This is the metal nut inside an insulating epoxy plug. It is live, and it clamps a cable lug through a spring washer with 23 kN.

Your datum is the face that presses on the washer, which is 30 mm across with a 17 mm bore. An M16 x 2 stud reaches 19.5 mm in from that face and must not touch bottom. Epoxy is cast round the part from 1 mm behind the face. The epoxy is a cone, 43 mm across at the front and 53 at 41 mm. The torque of 75 N m comes in through this epoxy.

An earthed metal disc, 38 across, begins 35.5 mm from the datum, and the epoxy between needs at least 6 mm. The plug sees 125 kV impulse, and its outer surface is a short joint with rubber, so the voltage should spread along it. One per plug, 60,000 plugs a year.

The part is round, threaded and needed in numbers, so it is turned from free-cutting C360 brass. The hole is 23 mm deep, which leaves 3.5 mm beyond the stud. Its thread is cut for 19 mm and runs out into a relief 16.5 mm across, so there are no unfinished turns for the stud to bind in.

The face is 31 mm across and backs the whole washer. The first 10 mm are knurled to take the torque. About 9 mm of that lies in epoxy, and 75 N m makes some 5.5 MPa of shear there. Behind the knurl the body swells to 34 mm, which keys it against pull.

A wide, long live body spreads the voltage along the cone, so I make it 26 mm long, which still leaves 9.5 mm to the disc. The buried end is rounded at 10 mm, because a sharp edge there would concentrate the field in the epoxy.

The model, in build123d:

```python
"""Inner insert."""

from build123d import *

THREAD = 16
KNURL_D, KNURL_LENGTH, INSERT_D, INSERT_LENGTH, INSERT_ROUND = 31, 10, 34, 26, 10
HOLE_DEPTH, RELIEF_D, RELIEF_W = 23, 16.5, 4  # the thread runs out into a relief, and the stud stays 3.5 off the floor


def profile(*corners, axis=Axis.Z):
    """A half section through corners (radius, along) or (radius, along, rounding)."""
    points = [c[:2] if axis == Axis.Z else c[1::-1] for c in corners]
    with BuildSketch() as outline:
        Polygon(*points, align=None)
        for point, corner in zip(points, corners):
            if corner[2:]:
                fillet(outline.vertices().sort_by_distance((*point, 0))[0], corner[2])
    return outline.sketch


def turned(*corners, axis=Axis.Z):
    """The solid of revolution of that half section."""
    with BuildPart() as body:
        with BuildSketch(Plane.XZ):
            add(profile(*corners, axis=axis))
        revolve(axis=axis)
    return body.part


def inner_insert_outline():
    """Knurled next to its face to take the plug's torque, then swelling to key it in the epoxy, then domed."""
    # The knurl is rolled on the lathe, but drawn plain
    r, neck = INSERT_D / 2, KNURL_D / 2
    return [(0, 0), (neck, 0, 0.5), (neck, KNURL_LENGTH, 2), (r, KNURL_LENGTH + 2 * (r - neck), 6), (r, INSERT_LENGTH, INSERT_ROUND), (0, INSERT_LENGTH)]


r, relief = THREAD / 2, HOLE_DEPTH - RELIEF_W
with BuildPart() as insert:
    add(turned(*inner_insert_outline()))
    add(turned((0, 0), (r + 0.25, 0), (r, 0.25), (r, relief), (RELIEF_D / 2, relief), (RELIEF_D / 2, HOLE_DEPTH), (0, HOLE_DEPTH)), mode=Mode.SUBTRACT)

result = insert.part
```
